Oil at up to 210 bar must stay in the cylinder of a prosthetic knee's damper while a 10 mm chromed rod slides through its upper end at every step. Taking the cylinder's top face as z = 0, its mouth is 24.4 mm in diameter down to −4.2, then M24 × 1 down to −9.5, then a 24.4 mm recess to −14 into which an oil port opens. The piston rises to −14.5, and the rod's eye comes down to +3 at full bend. This closure guides the rod, seals it and keeps grit out; it takes a 17 mm bronze bush 7 long, a 10 × 15 × 3 mm rod seal and a 10 × 14 × 3 mm wiper. Make 4,000 a year, removable for a change of seals.

Bush and seal must share one centre, so thread, pilot and both inner seats are turned in one chucking, in 7075-T6 that is then hard anodised. Only the wiper's seat needs a second.

The thread just holds. A plain 24.37 mm pilot above it centres the gland in the mouth, and a 1.5 mm O-ring sits between the two. At 210 bar the oil lifts with 389 mm² × 21 MPa = 8.2 kN. Over 5.3 mm of engaged thread that is about 41 MPa of shear, with half the cylinder's surface counted.

The bush lies on the oil's side, is lubricated there and also shuts the seal's groove. The nose narrows to 21 mm, so oil from the port can pass round it in the recess, and it ends 1.5 mm above the piston. The flange is 2 mm thick, which leaves 1 mm under the rod's eye. Two blind holes take a pin spanner.

CAD program (OpenSCAD, mm):

```openscad
// Gland.

$fn = 96;

SIDES = [-1, 1];
PIN_PLAY = 0.03;
BORE_D = 22;
ROD_D = 10;
LAND_PLAY = 0.2;
CAP_THREAD = 24;
MOUTH_D = 24.4;
MOUTH_L = 4.2;
THREAD_L = 10.2;
FLANGE_D = 28;
FLANGE_H = 2;
GLAND_L = 13;
GLAND_NOSE_D = 21;
WIPER_D = 14;
WIPER_H = 3;
ROD_SEAL_D = 15;
ROD_SEAL_ROOM = 3.5;
ROD_BUSH_D = 17;
ROD_BUSH_L = 7;
GLAND_PILOT = 2;
EPS = 0.01;

// Revolves a ring about Z, between two lists of [diameter, z] points that run upwards.
module turned(outside, inside) {
    points = concat(outside, [for (i = [len(inside) - 1 : -1 : 0]) inside[i]]);
    rotate_extrude()
        polygon([for (p = points) [p[0] / 2, p[1]]]);
}

// A drilled hole, down from the origin, deep to its full diameter.
module hole(d, depth) {
    rotate_extrude()
        polygon([[0, -depth - 0.3 * d], [d / 2, -depth], [d / 2, EPS], [0, EPS]]);
}

WIPER_Z = FLANGE_H - WIPER_H;
ROD_BUSH_TOP = ROD_BUSH_L - GLAND_L;
ROD_SEAL_TOP = ROD_BUSH_TOP + ROD_SEAL_ROOM;

GLAND_OUTSIDE = [
    [GLAND_NOSE_D - 1, -GLAND_L],
    [GLAND_NOSE_D, 0.5 - GLAND_L],
    [GLAND_NOSE_D, -THREAD_L],
    [CAP_THREAD - 1.6, -THREAD_L],
    [CAP_THREAD, 0.8 - THREAD_L],
    [CAP_THREAD, -MOUTH_L],
    [BORE_D, -MOUTH_L],
    [BORE_D, -GLAND_PILOT],
    [MOUTH_D - PIN_PLAY, -GLAND_PILOT],
    [MOUTH_D - PIN_PLAY, 0],
    [FLANGE_D, 0],
    [FLANGE_D, FLANGE_H - 0.5],
    [FLANGE_D - 1, FLANGE_H]
];

GLAND_INSIDE = [
    [ROD_BUSH_D + 0.6, -GLAND_L],
    [ROD_BUSH_D, 0.3 - GLAND_L],
    [ROD_BUSH_D, ROD_BUSH_TOP],
    [ROD_SEAL_D + 0.5, ROD_BUSH_TOP],
    [ROD_SEAL_D, ROD_BUSH_TOP + 0.5],
    [ROD_SEAL_D, ROD_SEAL_TOP],
    [ROD_D + LAND_PLAY, ROD_SEAL_TOP],
    [ROD_D + LAND_PLAY, WIPER_Z],
    [WIPER_D, WIPER_Z],
    [WIPER_D, FLANGE_H - 0.3],
    [WIPER_D + 0.6, FLANGE_H]
];

module gland() {
    difference() {
        turned(GLAND_OUTSIDE, GLAND_INSIDE);
        // for a pin spanner
        for (s = SIDES)
            translate([s * 10.2, 0, FLANGE_H])
                hole(2.5, 1.4);
    }
}

gland();
```
